This plate carries the left ends of both rollers in a laminator and joins the body to its stand. Datum: lower roller axis at the plate's inner face; y to the rear, z up, in mm.

- Journals, 32 across: lower at z 0; upper from z 129 to 155.
- Bearing seat, outside: four M6 on a 72 circle at 45 degrees; 6 mm dowels at y ±36.
- Lift guides, outside, at y ±43.65: M8 at z 115 and 170, dowels at z 100 and 155.
- Cross ties, inside: M8 at y ±105, z 20.5 and 46.5.
- Tables, inside: M6 at y ±150, z -12 and 38.
- Cover spacers: M5 at (-125, -23), (125, -23), (125, 162).
- Stand: its top at z -65, bolts from below at y ±100, 35 outboard.
- Cover: inside 347 deep and 58 wide, top at z 235, front corner sloped 45 degrees from z 117.
- Load: 3 kN between guides and seat, 25.5 outboard.
- 1,200 a year.

Seat and guides pull against each other outside the plate, so it bends: 3,000 N × 21.5 mm to its middle, over a section of about 3,300 mm³ beside the journal slot, is some 20 MPa on average, and more close to the slot. S235 plate, 8 mm thick, carries that easily and is thick enough to tap for everything mounted on its outside.

The foot is bent outward from the same plate, 56 mm wide with a 10 mm inside radius. That saves a welded angle and puts the tapped M8 holes over the stand's bolts.

The blank is laser cut, with 1 mm of gap to the cover all round. The lower journal gets a 36 mm hole and the upper one a closed 36 mm slot, so the plate has to come off to change a roller.

Holes for ties and tables are plain, as their screws come from outside. The dowel holes are reamed to 5.98 mm for a press fit. Powder coating follows, with threads and reamed holes masked.

The model, in FreeCAD:

```python
"""Left side plate. hand is 1 at the right and -1 at the left."""

from math import cos, radians, sin, tan
import FreeCAD as App
import Part
from FreeCAD import Vector

saddle_z = 703
top_z = 1005
lower_z = 768
roller_d = 130
opening = 25
upper_z = lower_z + roller_d  # let right down into its working setting
plate_x, half_depth, slope_run, slope_angle = 855, 175, 120, 45
plate_t, plate_bend, plate_foot, plate_gap = 8, 10, 56, 1
sheet_t = 1.5
sheet_bend = 3
shoulder_z = top_z - slope_run * tan(radians(slope_angle))
journal_hole = 36
slot_drop = 3
spacer_at = [(-125, 745), (125, 745), (125, 930)]
seat_pcd = 72
seat_screws = 4
block_w = 70
block_above = 45
block_play = 0.3
guide_w = 25
guide_holes = (35, 90)
guide_dowels = (50, 105)
guide_lip = 4
dowel_tight = 5.98
keeper_t = 5
guide_y = (block_w + block_play + guide_w) / 2 - guide_lip
block_top = upper_z + block_above
bridge_z = block_top + keeper_t + opening
table_drop = 5  # the tables lie level and just under the nip, so that a board slides straight in and out
table_z = lower_z + roller_d / 2 - table_drop
end_holes = [(25, -22), (25, -72)]
tube_h = 50
plug_pitch = 26
tie_y, tie_z = 105, table_z - sheet_t - tube_h / 2
leg_x = 890
saddle_bolt_y = 100
clear = {5: 5.5, 6: 6.6, 8: 9, 12: 13.5}  # clearance holes


def side(x, y, z):
    """A point from y and height above the floor; a housing's origin is on the lower axis."""
    return Vector(x, y, z - lower_z)


plug_holes = [-plug_pitch / 2, plug_pitch / 2]
seat_angles = [radians(45 + i * 360 / seat_screws) for i in range(seat_screws)]
seat_holes = [(seat_pcd / 2 * cos(a), seat_pcd / 2 * sin(a)) for a in seat_angles]
seat_at = [(y, lower_z + z) for y, z in seat_holes]
seat_dowels = [(-seat_pcd / 2, 0), (seat_pcd / 2, 0)]
guide_at = [(y, bridge_z - down) for y in (-guide_y, guide_y) for down in guide_holes]
dowel_at = [(y, lower_z) for y, _ in seat_dowels] + [(y, bridge_z - down) for y in (-guide_y, guide_y) for down in guide_dowels]
tie_at = [(y, tie_z + z) for y in (-tie_y, tie_y) for z in plug_holes]
table_at = [(s * (half_depth - y), table_z + z) for s in (-1, 1) for y, z in end_holes]
plate_taps = [(5, spacer_at), (6, seat_at), (8, guide_at)]


def folded():
    """The folded sheet, foot and upright, over the full depth."""
    outer = plate_bend + plate_t
    bend_z = saddle_z + outer

    def point(x, z):
        return side(x, -half_depth, z)

    def on_bend(r):
        return point(outer - r * cos(radians(45)), bend_z - r * sin(radians(45)))

    profile = [
        Part.LineSegment(point(plate_foot, saddle_z), point(outer, saddle_z)),
        Part.Arc(point(outer, saddle_z), on_bend(outer), point(0, bend_z)),
        Part.LineSegment(point(0, bend_z), point(0, top_z)),
        Part.LineSegment(point(0, top_z), point(plate_t, top_z)),
        Part.LineSegment(point(plate_t, top_z), point(plate_t, bend_z)),
        Part.Arc(point(plate_t, bend_z), on_bend(plate_bend), point(outer, saddle_z + plate_t)),
        Part.LineSegment(point(outer, saddle_z + plate_t), point(plate_foot, saddle_z + plate_t)),
        Part.LineSegment(point(plate_foot, saddle_z + plate_t), point(plate_foot, saddle_z)),
    ]
    wire = Part.Wire([g.toShape() for g in profile])
    return Part.Face(wire).extrude(Vector(0, 2 * half_depth, 0))


def plate_outline():
    """The side view of the plate, inside the housing's sheet, as deep as the foot."""
    inset = sheet_t + plate_gap
    bottom = saddle_z - inset
    edge_y = half_depth - inset
    # the ends of the slope move along the inset edges
    slope_top = slope_run - half_depth + inset * tan(radians(slope_angle / 2))
    slope_foot = shoulder_z - inset * tan(radians(45 - slope_angle / 2))
    points = [
        side(0, edge_y, bottom),
        side(0, edge_y, top_z - inset),
        side(0, slope_top, top_z - inset),
        side(0, -edge_y, slope_foot),
        side(0, -edge_y, bottom),
    ]
    outline = Part.Face(Part.makePolygon(points + points[:1])).extrude(Vector(plate_foot, 0, 0))
    corners = [
        e for e in outline.Edges
        if e.BoundBox.XLength > plate_foot / 2 and e.BoundBox.ZMin > saddle_z - lower_z
    ]
    return outline.makeFillet(sheet_bend + sheet_t - inset, corners)


def side_hole(d, y, z):
    """A round cutter through the upright."""
    return Part.makeCylinder(d / 2, plate_t + 2, side(-1, y, z), Vector(1, 0, 0))


def journal_slot():
    """The cutter for the upright slot."""
    r = journal_hole / 2
    middle = upper_z + (opening - slot_drop) / 2
    low = middle - (opening + slot_drop) / 2
    high = middle + (opening + slot_drop) / 2
    profile = [
        Part.LineSegment(side(-1, r, low), side(-1, r, high)),
        Part.Arc(side(-1, r, high), side(-1, 0, high + r), side(-1, -r, high)),
        Part.LineSegment(side(-1, -r, high), side(-1, -r, low)),
        Part.Arc(side(-1, -r, low), side(-1, 0, low - r), side(-1, r, low)),
    ]
    wire = Part.Wire([g.toShape() for g in profile])
    return Part.Face(wire).extrude(Vector(plate_t + 2, 0, 0))


hand = -1

plate = folded().common(plate_outline())

# journal hole, and the slot in which the upper journal rises
cutters = [side_hole(journal_hole, 0, lower_z), journal_slot()]

for d, places in (clear[8], tie_at), (clear[6], table_at), *plate_taps, (dowel_tight, dowel_at):
    cutters += [side_hole(d, y, z) for y, z in places]

# saddle bolts in the foot
for y in (-saddle_bolt_y, saddle_bolt_y):
    cutters.append(Part.makeCylinder(8 / 2, plate_t + 2, side(leg_x - plate_x, y, saddle_z - 1)))

plate = plate.cut(cutters).removeSplitter().Solids[0]

result = plate if hand > 0 else plate.mirror(Vector(0, 0, 0), Vector(1, 0, 0))
Part.show(result)
```
